This wall closes one side of a rescue robot's open-topped hull and carries a 130 g radio and a 50 g inertial unit inside. It covers the edge of a folded pan of 2 mm 5052 sheet: 396 mm long, 152 high, with upright ends that slope in at 45° over the lowest 20 mm and bends of 4 mm outside radius. From the middle of the pan's underside, M3 fixings for the two units are needed at x = -166, -94, -43 and 3, all at y = 78. A 16 mm plug must pass at (128, 20.5), with room for a seal, and a hexagon key at (175, 75) must reach a clamp screw that shifts 2 mm either way. That screw's head ends 1 mm outside the wall. The joint to the pan must keep out dust and splashes. We need two a year.

The wall has to join the pan tightly and stay flush outside, where a screw head leaves only 1 mm. I use the pan's own material, 5052 at 2 mm, so both edges heat alike when they are TIG-welded.

The outline is laser-cut to the pan's outside shape, including the 4 mm corner radii, so the wall covers the pan's edge all round.

Through-bolts would put heads on the outside. The four unit fixings are therefore flush clinch studs in reamed 3 mm holes.

The plug's hole is 20 mm, which leaves 2 mm all round a 16 mm plug and takes a rubber grommet. The key's hole is 10 mm: the screw moves 2 mm either way and the key still enters freely. A blind grommet can't close it afterwards: its lip would stand about 2 mm outside the wall, where the screw's head leaves 1 mm. A patch of aluminium tape on the inside closes it, and peels off when the screw has to be reached.

The model, in build123d:

```python
"""Hull equipment side."""

import math
from build123d import *

WHEELBASE = 360
AXIS_HEIGHT = 72.5
HARNESS_WINDOW = 20
HARNESS_AT = (128, 0)
CASE_SCREWS = [(52, 0), (18, -49), (-5, 54.5), (-24, -48)]  # the third one is the clamp screw that the key reaches
HULL_LENGTH = 396
HULL_TOP = 204
HULL_KNEE = 72
HULL_BOTTOM, HULL_SHEET, HULL_BEND = 52, 2, 2
HULL_KEY_HOLE = 10  # reaches the clamp screw of an idling axis that lies behind the hull
WALL_STUD_Z = 130
BRIDGE_X = -130
BRIDGE_STUD_X = 36
IMU_X = -20
IMU_STUD_X = 23
ENDS = (-1, 1)  # the driven axis, the idling axis
AXIS_XS = [end * WHEELBASE / 2 for end in ENDS]


def at_idling_axis(points):
    return [(AXIS_XS[1] + x, y) for x, y in points]


INNER_CLAMPS = at_idling_axis(CASE_SCREWS)
WALL_HOLES = [(x + side * spread, WALL_STUD_Z) for x, spread in ((BRIDGE_X, BRIDGE_STUD_X), (IMU_X, IMU_STUD_X)) for side in (-1, 1)]


def hull_outline(inset=0.0):
    """The hull from the side, with y up from its bottom: upright ends that slope in at 45 degrees below the knee."""
    knee, shift = HULL_KNEE - HULL_BOTTOM, inset * math.tan(math.radians(22.5))
    half = [(HULL_LENGTH / 2 - knee - shift, inset), (HULL_LENGTH / 2 - inset, knee + shift), (HULL_LENGTH / 2 - inset, HULL_TOP - HULL_BOTTOM)]
    with BuildSketch() as outline:
        Polygon(*half, *[(-x, y) for x, y in half[::-1]], align=None)
        fillet(outline.vertices().filter_by(lambda v: v.Y < 2 * knee), HULL_BEND + HULL_SHEET - inset)
    return outline.sketch


def hull_side_outline(idling_end):
    """With the holes that face a track unit's socket and its hidden clamp screw."""
    outline = hull_outline()
    with BuildSketch() as side:
        add(outline)
        for (x, y), d in ((HARNESS_AT, HARNESS_WINDOW), (INNER_CLAMPS[2], HULL_KEY_HOLE)):
            with Locations((idling_end * x, AXIS_HEIGHT + y - HULL_BOTTOM)):
                Circle(d / 2, mode=Mode.SUBTRACT)
    return side.sketch


with BuildPart() as side:
    extrude(hull_side_outline(1), amount=HULL_SHEET)
    with Locations(*[(x, z - HULL_BOTTOM) for x, z in WALL_HOLES]):
        Hole(3 / 2)  # for flush clinch studs

result = side.part
```
